The operator works our gas abatement unit from this side panel. Seen from outside, measure x to the right from the frame's middle and z up from the unit's underside. The frame is 813 × 356 mm, with M4 threads at x ±131.3 and ±394, z 12.5 and 343.5, and at x ±394, z 178.

- A fuel control panel, 324 × 212 mm, lies against the back, centred at (−196.5, 176), with M5 threads on a 303 × 191 mm rectangle. Its knobs, lamps and gauge, within x −274 to −80 and z 143 to 220, must be seen and reached.
- Draught gauge, M66 thread: (27, 176).
- Stop button, 22 mm: (122, 176). A palm strikes it with about 40 N or more.
- Gas connector, 19.05 mm thread: (332, 118).
- Air connector, 14.29 mm thread: (332, 251).
- Earth wire, M4 ring: a stud on the panel's back at (−300, 305). The unit holds 115 V, so the panel must be earthed.

No gap may admit a 12 mm finger. 100 a year, for indoor use.

The stop button sets the thickness. A palm lands on it away from the frame, so I use 2 mm DC01, which is 2.4 times as stiff as 1.5 mm. The panel is flat, laser-cut and powder coated, 810 × 350 mm, with ten 5 mm holes for the frame's M4 screws. The M4 earth stud is welded to its back before coating, and its thread and seat are masked; the program leaves it out.

A window of 302 × 187 mm shows the fuel controls. The fuel panel overlaps it by 11 mm at the sides and 12.5 mm at top and bottom, so it closes the window from behind. Its M5 screws sit just outside the window's corners, in 5.5 mm holes. The corner radius of 12 mm leaves 4 mm of metal beside each hole; a sharp corner would cut into it.

The other holes fit their threads closely, so that a nut or flange covers each: 66.5 mm for the draught gauge, 22.3 mm for the button, 19.5 mm for gas and 14.7 mm for air.

CAD program (build123d, mm):

```python
"""Operator panel, 2 mm thick for a blow on the stop button.
Its x and y are the brief's x and z, and its back lies at z = 0. The places of the window, controls
and connectors are listed with x to the left, and change sign as they are cut."""

from build123d import *

CLEAR = {4: 4.5, 5: 5.5, 6: 6.6, 8: 9}
LENGTH, HEIGHT = 813, 356
TUBE = 25
PLATE = 2
PANEL_HOLE = 5  # wide for M4, over a frame that is drilled after welding
END_X = LENGTH / 2
RAIL_X = END_X - TUBE / 2
LOW_Z, MID_Z, HIGH_Z = TUBE / 2, HEIGHT / 2, HEIGHT - TUBE / 2
PANEL_LONG = 810
PANEL_HIGH = 350
PANEL_R = 2
SIDE_SCREW_X = [RAIL_X * k / 3 for k in (-3, -1, 1, 3)]
SIDE_SCREWS = [(x, z) for z in (LOW_Z, HIGH_Z) for x in SIDE_SCREW_X] + [(-RAIL_X, MID_Z), (RAIL_X, MID_Z)]
WINDOW_X, WINDOW_Z, WINDOW, WINDOW_R = 196.5, 176, (302, 187), 12
FUEL_SCREW_GRID = (303, 191)
FUEL_SCREWS = [(WINDOW_X + i * FUEL_SCREW_GRID[0] / 2, WINDOW_Z + k * FUEL_SCREW_GRID[1] / 2) for i in (-1, 1) for k in (-1, 1)]
DRAUGHT_AT = (-27, 176)
STOP_AT = (-122, 176)
SUPPLY_X, GAS_Z, AIR_Z = -332, 118, 251
DRAUGHT_HOLE = 66.5
GAS_HOLE = 19.5
AIR_HOLE = 14.7
BUTTON_HOLE = 22.3  # IEC 60947-5-1, size D22
CUT = Mode.SUBTRACT


def holes(places, d):
    """Round holes in the open sketch."""
    with Locations(*places):
        Circle(d / 2, mode=CUT)


def seen_from_rear(places):
    return [(-x, z) for x, z in places]


def side_panel(t):
    with BuildPart() as panel:
        with BuildSketch():
            with Locations((0, MID_Z)):
                RectangleRounded(PANEL_LONG, PANEL_HIGH, PANEL_R)
            holes(SIDE_SCREWS, PANEL_HOLE)
        extrude(amount=t)
    return panel.part


with BuildPart() as panel:
    add(side_panel(PLATE))
    with BuildSketch():
        with Locations((-WINDOW_X, WINDOW_Z)):
            RectangleRounded(*WINDOW, WINDOW_R)
        for places, d in ((FUEL_SCREWS, CLEAR[5]), ([DRAUGHT_AT], DRAUGHT_HOLE), ([STOP_AT], BUTTON_HOLE), ([(SUPPLY_X, GAS_Z)], GAS_HOLE), ([(SUPPLY_X, AIR_Z)], AIR_HOLE)):
            with Locations(*seen_from_rear(places)):
                Circle(d / 2)
    extrude(amount=PLATE, mode=CUT)

result = panel.part
```
